Both ends of a gripper's body are open to the lever room and need closing against knocks and dirt. The covers come off for greasing. 2,400 a year.

Datum: middle of the area to be covered; Y across, Z up, depth outward from the body's end face.
- The body is 56 wide and reaches Z 30.25. Its front and back are mounting faces, so nothing may stand past them. A guide below it ends at Z -30.75.
- M3 threads in the body at Y ±19, Z -9.25 and 22.25.
- Rails stand out 2.5 mm, at Y 10 to 23 on both sides, Z -28.75 to -17.75.
- A plate on the rails, 45 wide and up to Z -14.25, reaches 5.7 mm out with its screws.
- A slide 18 wide, Z -29.25 to -18.25, comes out up to 7.5 mm at each stroke.
- Total depth: 15 mm at most.

It is a thin hollow shell with bosses and ribs, wanted 2,400 times a year, so it is moulded. PA6-GF30 takes knocks, oil and grease.

The slide sets the depth. It comes out 7.5 mm, the room inside is 7.9 mm, and with a 1.6 mm wall the cover is 9.5 mm deep. The rim is 55.5 x 60.5 mm, just behind the mounting faces.

The slide and rails run so low that they would hit the lower wall. A notch 20 mm wide goes through it to the full inner depth for the slide, and one 47 mm wide and 3 mm deep clears the rails. The guide is therefore not sealed from below.

Four bosses take M3 screws, with the heads sunk below the face so nothing catches. Ribs tie the bosses to the side walls. The sides lean in by 9 degrees beyond a 2 mm band at the rim, and the other walls have 1 degree of draft or more, so the part leaves a plain two-plate mould.

The part in CadQuery (millimetres):

```python
"""End cover, from the middle of its rim: X is the brief's Y, Y is its Z, and Z is the depth outward.

CYLINDER_Z, COVER_Z and COVER_SCREW_Z are heights above the gripper's finger tips; the brief's datum lies at COVER_Z.
"""

from math import radians, tan
import cadquery as cq

CYLINDER_Z = 102
CLEARANCE = {3: 3.4, 4: 4.5, 5: 5.5, 6: 6.6}
HOUSING_D = 56
COVER_W = HOUSING_D - 0.5  # stays behind the mounting faces
COVER_H, COVER_T, COVER_R = 60.5, 9.5, 2
COVER_BAND, COVER_TAPER, COVER_EDGE_R = 2, 9, 0.5
COVER_Z = CYLINDER_Z - COVER_H / 2
COVER_SCREW_Y, COVER_SCREW_Z = 19, (62.5, 94)
COVER_WALL, DRAFT, RIB_T = 1.6, 1, 1
BOSS_D, BOSS_CBORE_D, BOSS_FLOOR = 8.4, 6, 4
COVER_SCREW = 3
RAIL_NOTCH_W, RAIL_NOTCH_DEPTH = 47, 3  # takes the ends of the rails
SLIDE_NOTCH_W = 20  # the open slide runs into it
SIDES = (1, -1)
COVER_BOSSES = [(j * COVER_SCREW_Y, z - COVER_Z) for j in SIDES for z in COVER_SCREW_Z]


def make_tapered_block(width, height, radius, thickness):
    """A rounded block with a slightly drafted band at the rim and tapered sides above it."""
    inset = COVER_BAND * tan(radians(DRAFT))
    rim = cq.Sketch().rect(width, height).vertices().fillet(radius)
    shoulder = cq.Sketch().rect(width - 2 * inset, height - 2 * inset).vertices().fillet(radius - inset)
    band = cq.Workplane("XY").placeSketch(rim).extrude(COVER_BAND, taper=DRAFT)
    top = (
        cq.Workplane("XY", origin=(0, 0, COVER_BAND))
        .placeSketch(shoulder)
        .extrude(thickness - COVER_BAND, taper=COVER_TAPER)
    )
    return band.union(top)


def make_boss_cones(diameter, spread, height, base=0):
    """Cones at the four screws that widen outward by spread."""
    cone = cq.Solid.makeCone(diameter / 2, diameter / 2 + spread, height, pnt=cq.Vector(0, 0, base))
    return cq.Workplane("XY").pushPoints(COVER_BOSSES).eachpoint(lambda loc: cone.moved(loc))


def make_cover_envelope():
    """The end cover before it is hollowed: a band at the rim, tapered sides and four sunk screw holes."""
    lean = tan(radians(DRAFT))
    return (
        make_tapered_block(COVER_W, COVER_H, COVER_R, COVER_T)
        .faces(">Z").edges().fillet(COVER_EDGE_R)
        .cut(make_boss_cones(CLEARANCE[COVER_SCREW], COVER_T * lean, COVER_T))
        .cut(make_boss_cones(BOSS_CBORE_D, COVER_T * lean, COVER_T, BOSS_FLOOR))
    )


depth = COVER_T - COVER_WALL
spread = depth * tan(radians(DRAFT))

room = make_tapered_block(COVER_W - 2 * COVER_WALL, COVER_H - 2 * COVER_WALL, COVER_WALL, depth)
# Two ribs tie the screw bosses to the side walls
for z in COVER_SCREW_Z:
    y = z - COVER_Z
    rib = (
        cq.Workplane("YZ")
        .polyline([
            (y - RIB_T / 2, 0),
            (y + RIB_T / 2, 0),
            (y + RIB_T / 2 + spread, depth),
            (y - RIB_T / 2 - spread, depth),
        ])
        .close()
        .extrude(COVER_W / 2, both=True)
    )
    room = room.cut(rib)
room = room.cut(make_boss_cones(BOSS_D, spread, depth))
room = room.faces(">Z").edges().fillet(COVER_EDGE_R)

cover = make_cover_envelope().cut(room)
for width, reach in ((RAIL_NOTCH_W, RAIL_NOTCH_DEPTH), (SLIDE_NOTCH_W, depth)):
    notch = (
        cq.Workplane("XY")
        .moveTo(0, -COVER_H / 2)
        .rect(width, 5 * COVER_WALL)
        .extrude(reach, taper=3 * DRAFT)
    )
    cover = cover.cut(notch)

result = cover
```
